- Central body of a four-arm spraying drone; joins arms and legs and houses the power board. 2,000 a year.
- Datum: centre, at the arms' axis height, z up.
- Arms: four tubes on the diagonals, roots 39.88 mm, starting 86 mm out. Each has vertical 5 mm shoulder screws at 100 and 147 mm. Each rotor lifts 167 N at 700 mm.
- A tie plate lies at z = 24, on M3 screws at (±82, ±34) and (±34, ±82). A bottom cover uses the same pattern at z = -34.
- Canopy: M3 at (±50, ±150) and (±131, ±76), z = 28.
- Leg mounts: M4 at x = ±95.7 and ±119.7, y = ±49 and ±87, z = -34.
- A 110 mm square board, its corners cut off by 20 mm, enters the middle from below; wiring needs access from above.
- Battery leads rise through 12 mm holes at (-114, ±9), service leads through 16 mm holes at (114, ±16).
- Outdoors, wet, chemical splash.

At its mouth each arm socket takes 167 N x 537 mm = 90 N m, and one body must hold four of them. I mould it in PA6-GF30: 2,000 a year pays for a tool with a slide for each socket.

The sockets are 77 mm deep, so the moment becomes a couple over a long seat. They are moulded slightly small and sized to 40 mm in a jig, since draft would leave the tube loose. The bolt holes are drilled to 5.1 mm there too, which absorbs pitch error.

A 3 mm floor lies at the arms' axis, so ribs can be cored from above and below and both faces of the body work in bending. The ribs are 2.2 mm thick on the 3 mm floor, to limit sink marks. They run in rings and straight lines round an open octagonal well, 154 mm across, which passes the board and leaves room for hands. Bosses with heat-set inserts take the M3 and M4 screws, because covers come off often.

The model, in build123d:

```python
"""Hub."""

import math
from build123d import *

ARM_Z = 540
ARM_ANGLES = (45, 135, 225, 315)
DRAFT = 1
RIB_DRAFT = 0.6
M3_INSERT, M4_INSERT = (4, 5), (5, 8)  # heat-set inserts: hole, length
HUB_SEAT = 40
SOCKET_FLOOR = 85.5
STUB_BOLTS, STUB_BOLT_SEAT = (100, 147), 24  # shoulder screws as cross bolts; their disc springs keep the socket closed on the tube
HUB_BOLT_HOLE = 5.1
COLLAR_D = 49
ARM_SEAL = (38, 39.6, 9, [(-7, 4.2), (0, 2.6), (7, 4.2)])  # its hole; its free size; how far its bores lie beside the cross bolts; places and sizes for two AWG12 wires and a signal lead
SERVICE_SEAL = (16, 17.1, 0, [(-4.2, 2.2), (0, 2.6), (4.2, 2.2)])  # the same for two AWG18 wires and a signal lead
HUB_HALF = [(58, -172), (143, -87), (130, 14), (143, 87), (58, 172)]
HUB_TOP, HUB_CREASE, HUB_BOTTOM, HUB_WALL, HUB_FLOOR = 28, -3, -34, 3, 3
HUB_TUCK, HUB_CHIN = 3, 7  # how far the lower walls lean in: all round, and in front
HUB_FACE = sum(HUB_HALF[-1]) / math.sqrt(2)
HUB_SOCKET_D, HUB_LIP, NUT_ROOM = 46.5, 1.6, 15
HUB_ARCH, HUB_ARCH_X = [(-94, -35), (-80, -16), (14, -2.5), (82, -5), (94, -35)], 124
LOUVRES, LOUVRE_PITCH, LOUVRE_W, LOUVRE_TOP = 8, 13, 7, -9
PORT_W, PORT_TOP, PORT_PANEL = 60, -10, (56, 34, 1.2)  # the panel round it: half its width at top and bottom, and its step
WINDOW_HALF = [(12, 6), (19, 18), (19.5, HUB_TOP)]
WELL, WELL_TOP = 77, 20  # half across the flats of the central well
RIB_T, RIB_TOP, RIB_RINGS = 2.2, 16, (102, 129, 147)
CANOPY_SCREWS = [(x * sx, y * sy) for x, y in ((50, 150), (131, 76)) for sx in (1, -1) for sy in (1, -1)]
COVER_SCREWS = [(x * sx, y * sy) for x, y in ((82, 34), (34, 82)) for sx in (1, -1) for sy in (1, -1)]
DECK_SCREWS = COVER_SCREWS[4:]
BOSS_D, BIG_BOSS_D = 8, 10
GROMMETS = [(-114, -9), (-114, 9)]
SERVICE_WAYS, SERVICE_COLLAR_D, SERVICE_TOP = [(114, -16), (114, 16)], 21, 4.5  # for the leads of pump and sensors; an XT30 plug passes
GROMMET_HOLE = 12
SKID_X, SKID_Z, SPLAY, LEG_Y = 293, 16, 20, 68
MOUNT_SCREWS = [(x, y) for x in (-19, 5) for y in (-19, 19)]
SIN, COS = math.sin(math.radians(SPLAY)), math.cos(math.radians(SPLAY))
MOUNT_Z = (ARM_Z + HUB_BOTTOM - SKID_Z) / COS
MOUNT_X = SKID_X - MOUNT_Z * SIN
HUB_MOUNT_SCREWS = [(s * (MOUNT_X + x), s * (leg + y)) for s in (1, -1) for leg in (-LEG_Y, LEG_Y) for x, y in MOUNT_SCREWS]


def slope(height, angle=DRAFT):
    return abs(height) * math.tan(math.radians(angle))


def outline(points, plane=Plane.XY):
    return Face(Wire.make_polygon([plane.from_local_coords((a, b, 0)) for a, b in points]))


def both_sides(half):
    return [*half, *[(-x, y) for x, y in reversed(half)]]


def oblong(x0, x1, y0, y1):
    return [(x0, y0), (x1, y0), (x1, y1), (x0, y1)]


def polygon(half_across, sides=8):
    r = half_across / math.cos(math.pi / sides)
    return [(r * math.cos((2 * k + 1) * math.pi / sides), r * math.sin((2 * k + 1) * math.pi / sides)) for k in range(sides)]


def inset(points, by):
    """An anticlockwise outline with its sides moved in, all alike or each by its own distance."""
    lines = []
    for k, (a, b) in enumerate(zip(points, [*points[1:], points[0]])):
        nx, ny = (a[1] - b[1]) / math.dist(a, b), (b[0] - a[0]) / math.dist(a, b)
        lines.append((nx, ny, nx * a[0] + ny * a[1] + (by[k] if isinstance(by, list) else by)))
    return [((c * e - b * f) / (a * e - b * d), (a * f - c * d) / (a * e - b * d)) for (a, b, c), (d, e, f) in zip([lines[-1], *lines], lines)]


def prism(*rings):
    """A solid with flat faces through rings of corners whose sides are parallel."""
    sides = [[a[k - 1], a[k], b[k], b[k - 1]] for a, b in zip(rings, rings[1:]) for k in range(len(a))]
    return Solid(Shell([Face(Wire.make_polygon(corners)) for corners in (rings[0], *sides, rings[-1])]))


def stacked(*levels):
    return prism(*[[(x, y, z) for x, y in points] for points, z in levels])


def drafted(points, start, end, plane=Plane.XY, angle=DRAFT):
    """An outline extruded from start to end along the plane's normal, narrowing by the draft angle."""
    return prism(*[[plane.from_local_coords((a, b, z)) for a, b in inset(points, slope(z - start, angle))] for z in (start, end)])


def rod(d, start, end, angle=0):
    """A cylinder between two points; with a draft angle it narrows toward the end."""
    way = Vector(end) - Vector(start)
    seam = Vector(1, 0, 0) if abs(way.Z) > 0.7 * way.length else Vector(0, 0, -1)
    plane = Plane(start, x_dir=seam - seam.project_to_line(way), z_dir=way)
    return Solid.make_cone(d / 2, d / 2 - slope(way.length, angle), way.length, plane) if angle else Solid.make_cylinder(d / 2, way.length, plane)


def hole(d, start, end, angle=0):
    add(rod(d, start, end, angle), mode=Mode.SUBTRACT)


def seat_core(d, mouth, floor):
    return rod(d - 0.4, mouth, floor, RIB_DRAFT)


def seat(d, mouth, floor, moulded, blind=False):
    """A tube's seat: cored small with draft, then drilled parallel. A blind one ends in the drill's cone."""
    add(seat_core(d, mouth, floor) if moulded else rod(d, mouth, floor), mode=Mode.SUBTRACT)
    if blind and not moulded:
        add(Solid.make_cone(d / 2, 1, slope(d / 2 - 1, 31), Plane(floor, z_dir=Vector(floor) - Vector(mouth))), mode=Mode.SUBTRACT)


def lead_in(d, mouth, way):
    hole(d + 1, mouth, Vector(mouth) + Vector(way) * 1.5, 45)


HUB_OUTLINE = both_sides(HUB_HALF)
HUB_UNDERSIDE = inset(HUB_OUTLINE, [HUB_TUCK] * (len(HUB_OUTLINE) - 1) + [HUB_CHIN])
HUB_FRONT = HUB_HALF[0][1]
HUB_INSERTS = [(BOSS_D, M3_INSERT, CANOPY_SCREWS, HUB_TOP), (BOSS_D, M3_INSERT, COVER_SCREWS, STUB_BOLT_SEAT),
               (BOSS_D, M3_INSERT, COVER_SCREWS, HUB_BOTTOM), (BIG_BOSS_D, M4_INSERT, HUB_MOUNT_SCREWS, HUB_BOTTOM)]


def on_arm(angle, r, z=0):
    return (r * math.cos(math.radians(angle)), r * math.sin(math.radians(angle)), z)


def hub_form(wall=0):
    return stacked((inset(HUB_UNDERSIDE, wall), HUB_BOTTOM), (inset(HUB_OUTLINE, wall + slope(HUB_TOP - HUB_CREASE)), HUB_CREASE), (inset(HUB_OUTLINE, wall), HUB_TOP))


def hub_pockets(rim, mouth, rib_tip, rings, spines):
    """The cells that are cored out on one side of the hub's floor, between its ribs, sockets and well"""
    half, bay, floor = RIB_T / 2, LEG_Y + MOUNT_SCREWS[0][1], math.copysign(HUB_FLOOR / 2, mouth)
    with BuildPart() as hoops:
        for r in reversed(rings):
            if r == rings[0]:  # only the innermost ring runs on through the side bays, where leads and hoses pass
                Box(400, 2 * bay, 80, mode=Mode.SUBTRACT)
            add(drafted(polygon(r + half), 0, rib_tip, angle=RIB_DRAFT))
            add(drafted(polygon(r - half), 0, rib_tip, angle=-RIB_DRAFT), mode=Mode.SUBTRACT)
    ribs = [oblong(x - half, x + half, HUB_FRONT, -HUB_FRONT) for x in spines] + [oblong(HUB_FRONT, -HUB_FRONT, y - half, y + half) for y in (bay, -bay)]
    cheek = oblong(HUB_ARCH_X - RIB_T - 0.6, HUB_ARCH_X + 1, bay, HUB_HALF[3][1] + 16)
    ribs += [[(sx * x, sy * y) for x, y in cheek[::sx * sy]] for sx in (1, -1) for sy in (1, -1) if mouth < 0]
    with BuildPart() as pockets:
        add(drafted(rim, mouth, floor, angle=RIB_DRAFT))
        add(drafted(polygon(WELL + HUB_WALL + 0.5), 0, min(mouth, WELL_TOP), angle=RIB_DRAFT), mode=Mode.SUBTRACT)
        add([hoops.part, *[drafted(rib, 0, rib_tip, angle=RIB_DRAFT) for rib in ribs]], mode=Mode.SUBTRACT)
        add([rod(d, (*at, z), (*at, 0), -RIB_DRAFT) for d, _, places, z in HUB_INSERTS for at in places if z * mouth > 0]
            + [rod(BIG_BOSS_D, on_arm(a, r, math.copysign(STUB_BOLT_SEAT, mouth)), on_arm(a, r), -DRAFT) for a in ARM_ANGLES for r in STUB_BOLTS], mode=Mode.SUBTRACT)
        if mouth > 0:
            add([rod(SERVICE_COLLAR_D, (*at, SERVICE_TOP), (*at, 0), -DRAFT) for at in SERVICE_WAYS], mode=Mode.SUBTRACT)
        add([rod(d - 0.2, (*at, z), (*at, floor), RIB_DRAFT) for _, (d, _), places, z in HUB_INSERTS for at in places if z * mouth > 0])
        add([rod(HUB_SOCKET_D, on_arm(a, WELL - 2), on_arm(a, HUB_FACE)) for a in ARM_ANGLES], mode=Mode.SUBTRACT)
    return pockets.part


moulded = False

spines = [x for x, _ in DECK_SCREWS[::2]]
louvres = [(k - (LOUVRES - 1) / 2) * LOUVRE_PITCH for k in range(LOUVRES)]
with BuildPart() as hub:
    add(hub_form())
    top, bottom, step = PORT_PANEL
    add(stacked((oblong(-bottom, bottom, -HUB_FRONT - 6, step - HUB_FRONT - HUB_TUCK), HUB_BOTTOM), (oblong(-top, top, -HUB_FRONT - 6, -HUB_FRONT - 0.7), HUB_CREASE)))
    for angle in ARM_ANGLES:
        add(rod(COLLAR_D - 2, on_arm(angle, HUB_FACE - HUB_TUCK), on_arm(angle, HUB_FACE)))  # square land for the collar
        seat(HUB_SEAT, on_arm(angle, HUB_FACE), on_arm(angle, SOCKET_FLOOR), moulded, blind=True)
        lead_in(HUB_SEAT, on_arm(angle, HUB_FACE), on_arm(angle, -1))
        hole(ARM_SEAL[0], on_arm(angle, SOCKET_FLOOR), on_arm(angle, WELL - 1), RIB_DRAFT)
    for side in (1, -1):
        add(prism(*[[(side * (x + slope(z - HUB_BOTTOM + 1, RIB_DRAFT)), y, z) for y, z in HUB_ARCH] for x in (HUB_ARCH_X, HUB_ARCH_X + 30)]), mode=Mode.SUBTRACT)
    extrude(outline(both_sides(WINDOW_HALF), Plane.XZ.offset(-HUB_FRONT)), 5, both=True, mode=Mode.SUBTRACT)
    add([drafted(oblong(x - LOUVRE_W / 2, x + LOUVRE_W / 2, HUB_FRONT - 2, HUB_FRONT + HUB_CHIN - 0.3), HUB_BOTTOM, LOUVRE_TOP) for x in louvres], mode=Mode.SUBTRACT)
    add(stacked(*[(oblong(-HUB_HALF[0][0] + by, HUB_HALF[0][0] - by, HUB_FRONT + HUB_WALL + by, HUB_FRONT + HUB_CHIN - by / 2), z) for by, z in ((1.2, LOUVRE_TOP + 2), (0.6, HUB_FLOOR))]), mode=Mode.SUBTRACT)  # cores the chin
    add(drafted(oblong(-PORT_W / 2, PORT_W / 2, -HUB_FRONT - HUB_TUCK - 0.4, 5 - HUB_FRONT), HUB_BOTTOM, PORT_TOP, angle=2), mode=Mode.SUBTRACT)
    add([hub_pockets(inset(HUB_OUTLINE, HUB_WALL), HUB_TOP, RIB_TOP, STUB_BOLTS, spines),
         hub_pockets(inset(HUB_UNDERSIDE, HUB_LIP), HUB_BOTTOM, HUB_BOTTOM + 1, RIB_RINGS, [0, *spines])], mode=Mode.SUBTRACT)
    add([*[drafted(polygon(WELL), 0, z, angle=-RIB_DRAFT) for z in (HUB_BOTTOM, HUB_TOP)],
         *[rod(d, (*at, z), (*at, z - math.copysign(length + 2, z))) for _, (d, length), places, z in HUB_INSERTS for at in places],
         *[rod(GROMMET_HOLE, (*at, HUB_FLOOR), (*at, -HUB_FLOOR)) for at in GROMMETS],
         *[rod(SERVICE_SEAL[0], (*at, 0), (*at, z), -DRAFT) for at in SERVICE_WAYS for z in (SERVICE_TOP, -HUB_FLOOR)],
         *[rod(NUT_ROOM, on_arm(a, r, -STUB_BOLT_SEAT), on_arm(a, r, HUB_BOTTOM), -3) for a in ARM_ANGLES for r in STUB_BOLTS],
         *[rod(HUB_BOLT_HOLE, on_arm(a, r, HUB_TOP), on_arm(a, r, HUB_BOTTOM)) for a in ARM_ANGLES for r in STUB_BOLTS if not moulded]], mode=Mode.SUBTRACT)

result = hub.part
```
